Design the plate that closes the open end of a gauge head's vacuum tube and carries its electrical feedthrough.

- The tube is of 304 stainless steel, and its seat is 31.8 mm across. At 1.45 mm deep it runs into a 45 degree cone that narrows to the 31 mm bore. The plate may not stand proud of the tube's end.
- The feedthrough has a 13 mm eyelet of 304L stainless steel with a 15 mm lip, which lies on the vacuum side. Its centre must be 3.71 mm off the tube's axis, so that the filament beside its pin lies on the axis.
- 1 bar acts from either side.
- Both joints are permanent, leak less than 1e-8 mbar l/s, and trap no gas. No brazing furnace is available.
- 2,000 a year, at low cost.

With no furnace, both joints are laser welds, so the plate is 304 like the tube, which also welds well to the eyelet's 304L. A flat disc with one hole needs nothing more than laser cutting from sheet and deburring.

I use the full depth the seat allows: 1.5 mm sheet. At 31.7 mm across, the disc has 0.1 mm of play for the cut edge and lands by that edge on the cone, flush with the tube's end. A weld through the whole thickness then leaves no crevice. A plain disc of this size, simply supported, sees about 14 MPa at 1 bar. The hole may double that, still far below the yield of 205, so thicker sheet would only be harder to weld through.

The hole is 13.2 mm, which lets the eyelet drop in. The 15 mm lip still covers its edge by 0.9 mm all round and takes the second weld. Although the hole is off centre, at least 5.5 mm of plate remains outside it.

The part in CadQuery (millimetres):

```python
"""Header."""

import cadquery as cq

SEAT_D, DISC_T, WELD_PLAY = 31.8, 1.5, 0.1  # each end plate lands by its edge on an open cone, so its weld leaves no crevice
DISC_D = SEAT_D - WELD_PLAY
EYELET_HOLE = 13.2
PIN_D = 2
PIN_GAP = 5
FILAMENT_D = 0.42
EYELET_X = -(FILAMENT_D + PIN_D + PIN_GAP) / 2  # the filament lies on the tube's axis, against the outer side of the first pin


result = (
    cq.Workplane("XY")
    .circle(DISC_D / 2)
    .moveTo(EYELET_X, 0)
    .circle(EYELET_HOLE / 2)
    .extrude(DISC_T)
)
```
